Inside a solvent cabinet, a shelf with two round cut-outs steadies the drums. At its left and right ends a short piece of straight front edge remains, which needs stiffening. It is also where earthing points can be reached from the door.

- Datum: the shelf's outer front corner, at its underside. The shelf is 3 mm thick, in 304 stainless.
- The straight edge runs 102.6 mm inward from there to the cut-out. Nothing may project into the cut-out, where the drum goes.
- A curved band hangs 45 mm deep under the cut-out's edge and ends 7 mm behind the shelf's front. The two should look like one rim.
- Provide two earthing points for M6 x 12 bolts, 30 mm apart, facing the door. The path to earth must stay below 10 ohms.
- Splashes of NMP, which strips paint.
- One at each end of the shelf: 80 a year.

A plate on edge under the shelf stiffens it and offers an upright face for the earth bolts. I laser-cut it from 3 mm 304 and weld it to the shelf. Bare stainless gives the earth lugs metal contact; paint would insulate them until NMP stripped it.

The plate is 100 mm long. With its outer end level with the shelf's, it stops 2.6 mm short of the cut-out, so the drum can't catch on it. Its 45 mm depth matches the band beside it. At 3 mm thick it also leaves 4 mm to the band's end.

Two holes are tapped M6, at 22 and 52 mm from the inner end. The 3 mm plate gives three turns of thread, enough to clamp a lug that carries no load, and the bolts may stick out behind.

Both holes lie at mid-height. Turned half round, the same plate therefore fits the other end of the shelf, with its holes again toward the drum.

CAD program (CadQuery, mm):

```python
"""Cradle end, as it stands at the shelf's right end: x runs right, y up and z toward the door.

The origin is the middle of its front face; the shelf's outer front corner, at its underside, is at (50, 22.5, 0).
"""

import cadquery as cq

PLATE = 3
CRADLE_H = 45
CRADLE_END = 100
EARTH_BOLTS = (-28, 2)

result = (
    cq.Workplane("XY")
    .workplane(offset=-PLATE)
    .rect(CRADLE_END, CRADLE_H)
    .extrude(PLATE)
    .pushPoints([(x, 0) for x in EARTH_BOLTS])
    .circle(6 / 2)
    .cutThruAll()
)
```
